- Carries the gear cluster and works in the middle of a wall clock, under 0.5 kg in all. 20,000 a year, indoors.
- Datum: clock axis, x right, y to XII, millimetres, seen from the front.
- Sits from behind in a 2 mm deep recess: radius 175.3, flat at y = 165.3, open inside radius 156.
- A gear tray lies on the front, with screw bosses at (5.7, 64.8), (-104.9, 9.1), (-39.6, -108.6) and (136.3, -12.7). Ornaments stand at (-79, -60) and (61, 88). All take 2.9 mm screws from behind.
- Passing through: a clock movement 56 x 56 at (0, 0), which must not turn; a motor 40 x 56 at (0, -59), with ears to x = ±27.5 at y = -50; a battery holder 34 x 66 at (58, 0).
- The holder's flange lies on the back, 5 mm behind its body's front, with 2.2 x 6.5 mm screws at x = 47 and 69, y = ±40.

The disc is a flat panel with holes, so I rout and drill it from 6 mm MDF in one set-up and paint it, leaving the glue land bare. At 6 mm the holder's body ends 1 mm below the front face and cannot lift the tray.

The outline has a radius of 175 mm, with a flat 165 mm from the axis that sets the angle. It overlaps the recess's ledge by 19 mm over most of the edge, which gives about 190 cm² of glue for a few newtons.

Movement and motor share one window, 57 x 119 mm. Its sides stand 0.5 mm from the movement and stop it turning. The holder has its own window, 35 x 67 mm, and 12 mm of board remains between the two. Corners are rounded to 3.3 mm for the cutter.

Six 3.2 mm holes clear the tray and ornament screws. Four 1.5 mm pilots take the holder's.

CAD program (FreeCAD, mm):

```python
"""Centre disc."""

from math import cos, radians, sin, sqrt

import FreeCAD as App
import Part
from FreeCAD import Vector

BOARD_T = 6
DISC_R = 175
DISC_FLAT = 165
CLEAR_D = 3.2
SMALL_WOOD_PILOT_D = 1.5
MODULE = 1
LARGE = 64
SMALL = 44
CENTRE, DRIVER = 68, 32  # teeth
TRAIN = {  # gear: teeth, the gear it meshes with, direction from that gear
    "bottom": (LARGE, "driver", 270),
    "centre": (CENTRE, "driver", 90),
    "left": (LARGE, "centre", 167),
    "upper left": (SMALL, "left", 63),
    "upper right": (SMALL, "centre", 27.5),
    "right": (LARGE, "upper right", -27),
    "lower right": (LARGE, "right", 236),
}
OUTPUT_Y = -MODULE * (CENTRE + DRIVER) / 2
MOVEMENT_W = 56
HOLDER_X = 58
HOLDER_W = 34
HOLDER_L = 66
HOLDER_SCREWS = [(HOLDER_X + x, y) for x in (-11, 11) for y in (-40, 40)]
DISC_WINDOWS = [(0, -31, MOVEMENT_W + 1, 119), (HOLDER_X, 0, HOLDER_W + 1, HOLDER_L + 1)]


def polar(r, angle, centre=(0, 0)):
    return centre[0] + r * cos(radians(angle)), centre[1] + r * sin(radians(angle))


SEAT, TEETH = {"driver": (0, OUTPUT_Y)}, {"driver": DRIVER}
for gear, (count, mate, way) in TRAIN.items():
    TEETH[gear] = count
    SEAT[gear] = polar(MODULE * (count + TEETH[mate]) / 2, way, SEAT[mate])
RIDGE_W = 10
LOBES = {  # radius of the well
    "centre": 60, "left": 36, "upper left": 25, "upper right": 26,
    "right": 36, "lower right": 36, "bottom": 36,
}
SURROUND_SCREWS = [polar(LOBES[gear] + RIDGE_W / 2, angle, SEAT[gear])
                   for gear, angle in (("centre", 85), ("left", 188), ("bottom", 195), ("right", -20))]
ORNAMENTS = {"large": (-79, -60), "small": (61, 88)}

# Round section with one flat, and the screw holes
flat_x = sqrt(DISC_R**2 - DISC_FLAT**2)
start, end = Vector(-flat_x, DISC_FLAT, 0), Vector(flat_x, DISC_FLAT, 0)
outline = Part.Wire([
    Part.Arc(start, Vector(0, -DISC_R, 0), end).toShape(),
    Part.LineSegment(end, start).toShape(),
])
disc = Part.Face(outline).extrude(Vector(0, 0, BOARD_T))

for points, diameter in (
    ([*SURROUND_SCREWS, *ORNAMENTS.values()], CLEAR_D),
    (HOLDER_SCREWS, SMALL_WOOD_PILOT_D),
):
    for x, y in points:
        disc = disc.cut(Part.makeCylinder(diameter / 2, BOARD_T, Vector(x, y, 0)))

for x, y, width, height in DISC_WINDOWS:  # for movement, drive and cell holder
    window = Part.makeBox(width, height, BOARD_T, Vector(x - width / 2, y - height / 2, 0))
    upright = [edge for edge in window.Edges if edge.BoundBox.ZLength > BOARD_T / 2]
    disc = disc.cut(window.makeFillet(3.3, upright))

result = disc
Part.show(result)
```
